This part carries the switchgear in a power system's distribution box, 6 kg in all. Datum: middle of the box's front lower edge; y rearward, z up, mm.

- Box sides: inner faces x ±220. M3 screws from outside at (y,z) 69,269; 69,225; 96,192; 96,148; 58,114; 58,70.
- Main breaker, back at y 106: M4 screws at x -135/-65, z 107/233.
- Two DIN rails, backs at y 106: M4 screws at x -21/179, z 94 and 242. Their devices cover z 53 to 135 and 201 to 283.
- Mains wires up to 13.5 thick pass through at x -24 to 183, z 163.
- 48 V copper and wires pass at x -2 to 181, z 185 to 193, apart from the mains.
- Main breaker's bars pass at x -163 to -37, z 75.
- Bought grommets: two for 214 x 18 openings, one for 134 x 18.
- A guard stands in front at y 42; wires also pass above and below.
- 300 a year.

A flat plate 440 mm wide would flex each time a breaker is switched, so the panel is a channel: 1.5 mm galvanised steel, punched, tapped and bent.

- The web's front face is at y 106, where the devices seat. Side legs run forward to y 50 and take six screws each, 8 mm behind the guard.
- The long edges fold back 10 mm. This stiffens the web, and wires that cross above and below meet a bend rather than a cut edge.
- Eight drawn collars on the rear give the M4 screws 2.8 mm of thread, four turns, so no nuts are needed behind the wiring.
- Mains and 48 V each get their own 214 x 18 mm window, centred at z 163 and 188. The 7 mm strip of steel between them keeps the circuits apart.
- A third window, 134 x 18 mm at z 75, passes the main breaker's bars.

The model, in FreeCAD:

```python
"""Breaker panel."""

import FreeCAD as App
import Part
from FreeCAD import Vector

HALF = 221.5
SHEET = 1.5
INNER = HALF - SHEET
SIDES = (-1, 1)
COLLAR = 1.3

X = Vector(1, 0, 0)
Y = Vector(0, 1, 0)
Z = Vector(0, 0, 1)


def span(middle, size):
    return middle - size / 2, middle + size / 2


def grid(us, vs):
    return [(u, v) for u in us for v in vs]


PANEL_SCREWS = [(69, 269), (69, 225), (96, 192), (96, 148), (58, 114), (58, 70)]
PANEL_Y = 106
RAIL_X = 79
RAIL_SCREW = 100
AC_Z = 94
DC_Z = 242
MAIN_X = -100
MAIN_Z = 170
MAIN_PITCH = 35
MAIN_SCREWS = grid(span(MAIN_X, 2 * MAIN_PITCH), span(MAIN_Z, 126))
ROW_WINDOW, MAINS_WINDOW_Z, DC_WINDOW_Z, MAIN_WINDOW, MAIN_WINDOW_Z = (214, 18), 163, 188, (134, 18), 75  # mains and 48 V pass the panel apart
ROW_WINDOWS = grid([RAIL_X + 2], (MAINS_WINDOW_Z, DC_WINDOW_Z))

FRONT = 50
BACK = PANEL_Y + SHEET
BOTTOM, TOP = 60, 280
LIP = 10


def block(x, y, z):
    size = [r[1] - r[0] for r in (x, y, z)]
    return Part.makeBox(*size, Vector(x[0], y[0], z[0]))


def round_edges(shape, radius, direction, y):
    """Fillet the edges that run along direction at the given y."""
    edges = [
        e
        for e in shape.Edges
        if abs(e.tangentAt(e.FirstParameter).dot(direction)) > 0.99
        and all(abs(v.Y - y) < 1e-6 for v in e.Vertexes)
    ]
    return shape.makeFillet(radius, edges)


def rail_screws(x, rows):
    return grid((x - RAIL_SCREW, x + RAIL_SCREW), rows)


# A channel from wall to wall
wall = INNER - SHEET
panel = round_edges(block((-INNER, INNER), (FRONT, BACK), (BOTTOM, TOP)), 2 * SHEET, Z, BACK)
panel = panel.cut(
    round_edges(block((-wall, wall), (FRONT, PANEL_Y), (BOTTOM, TOP)), SHEET, Z, PANEL_Y)
)

# Its long edges are folded back, which stiffens it and spares the wires
lip_x = (6 - INNER, INNER - 6)
low, high = BOTTOM - 2 * SHEET, TOP + 2 * SHEET
lips = round_edges(block(lip_x, (PANEL_Y, PANEL_Y + LIP), (low, high)), 2 * SHEET, X, PANEL_Y)
lips = lips.cut(
    round_edges(block(lip_x, (BACK, PANEL_Y + LIP), (low + SHEET, high - SHEET)), SHEET, X, BACK)
)
panel = panel.fuse(lips)

# Drawn and tapped collars for the screws in the box's sides
panel = panel.fuse([
    Part.makeCylinder((3 + SHEET) / 2, COLLAR, Vector(s * wall, y, z), X * -s)
    for s in SIDES
    for y, z in PANEL_SCREWS
])
panel = panel.cut([
    Part.makeCylinder(3 / 2, 2 * INNER, Vector(-INNER, y, z), X) for y, z in PANEL_SCREWS
])

# Collars for the main breaker and the rails
back_screws = MAIN_SCREWS + rail_screws(RAIL_X, (AC_Z, DC_Z))
panel = panel.fuse([
    Part.makeCylinder((4 + SHEET) / 2, COLLAR, Vector(x, BACK, z), Y) for x, z in back_screws
])
panel = panel.cut([
    Part.makeCylinder(4 / 2, SHEET + COLLAR, Vector(x, PANEL_Y, z), Y) for x, z in back_screws
])

# Windows for the wires
for places, size in ((ROW_WINDOWS, ROW_WINDOW), ([(MAIN_X, MAIN_WINDOW_Z)], MAIN_WINDOW)):
    for x, z in places:
        panel = panel.cut(block(span(x, size[0]), (PANEL_Y, BACK), span(z, size[1])))

result = panel.removeSplitter()
Part.show(result)
```
